Needed: a cover for the sliding bar of a boat's sensor lift, where the bar comes out under the deck bracket, to keep weed and fingers off it. x is from the mast's mid-plane, y from its middle, z down from the bracket's underside.
- Bracket floor, 3.4 thick: M4 screws come through from above at (76, ±41), (101, ±41) and (113, ±17).
- The floor's opening reaches x 107, y ±35, and must stay clear.
- The bar and its fittings move through x 53 to 92, y ±34.
- Mast flanges limit the width to y ±61. Stowed parts begin at z 118.
- Water must drain out.
- Sun, salt water, wave slap and the odd knock.
- 120 a year, without a mould.

Sun and salt with no mould point to printed ASA, which keeps its strength outdoors. The cover is a box 66 × 100 × 110 mm with 3 mm walls, open below and toward the mast. Water falls straight out.

It prints upside down with the roof on the bed, so walls and screw bosses rise from it without support. The six bosses are 11 mm across and 10 deep, with 5 mm holes for M4 heat-set inserts, because threads cut in printed plastic would not last many removals.

The roof opening matches the floor's, to x 107 and y ±35. Inside, the outer wall stands 25 mm from the moving parts and the side walls 13 mm, so a dented cover doesn't touch the bar. The lower edge stops 8 mm short of the stowed parts.

The model, in build123d:

```python
"""Shroud, drawn on the mast's -x side: the brief's x runs toward -x here, and z is up, with the bracket's underside at 193."""

from build123d import *

WING_Z = 193
WELL_X, WELL_Y = 107, 35  # the opening that the bar and the cable rail pass
SHROUD_X, SHROUD_ROOT, SHROUD_Y, SHROUD_LOW, SHROUD_WALL = 120, 54, 50, 83, 3
SHROUD_SCREWS = [(x, s * y) for x, y in ((-76, 41), (-101, 41), (-113, 17)) for s in (-1, 1)]
BOSS_D = 10
DOWN = (Align.CENTER, Align.CENTER, Align.MAX)


def outline(corners, plane=Plane.XY):
    """A polygon on a plane; a third number rounds its corner."""
    with BuildSketch(plane) as shape:
        Polygon(*[c[:2] for c in corners], align=None)
        for c in corners:
            if len(c) > 2:
                fillet(shape.vertices().sort_by_distance((c[0], c[1], 0))[0], c[2])
    return shape.sketch


def panel(u0, u1, v0, v1, plane=Plane.XY, r=None):
    return outline([(u, v, r) if r else (u, v) for u, v in ((u0, v0), (u1, v0), (u1, v1), (u0, v1))], plane)


inner = SHROUD_Y - SHROUD_WALL
with BuildPart() as shroud:
    extrude(outline([(-SHROUD_ROOT, -SHROUD_Y), (-SHROUD_ROOT, SHROUD_Y), (-SHROUD_X, SHROUD_Y, 1.5), (-SHROUD_X, -SHROUD_Y, 1.5)], Plane.XY.offset(SHROUD_LOW)), WING_Z - SHROUD_LOW)
    extrude(panel(SHROUD_WALL - SHROUD_X, 0, -inner, inner, Plane.XY.offset(SHROUD_LOW), 2), WING_Z - SHROUD_LOW - SHROUD_WALL, mode=Mode.SUBTRACT)
    with Locations(*[(x, y, WING_Z) for x, y in SHROUD_SCREWS]):
        Cylinder(BOSS_D / 2 + 0.5, 10, align=DOWN)
        Cylinder(5 / 2, 8, align=DOWN, mode=Mode.SUBTRACT)
    extrude(panel(-WELL_X, 0, -WELL_Y, WELL_Y, Plane.XY.offset(WING_Z), 4), -SHROUD_WALL, mode=Mode.SUBTRACT)

result = shroud.part
```
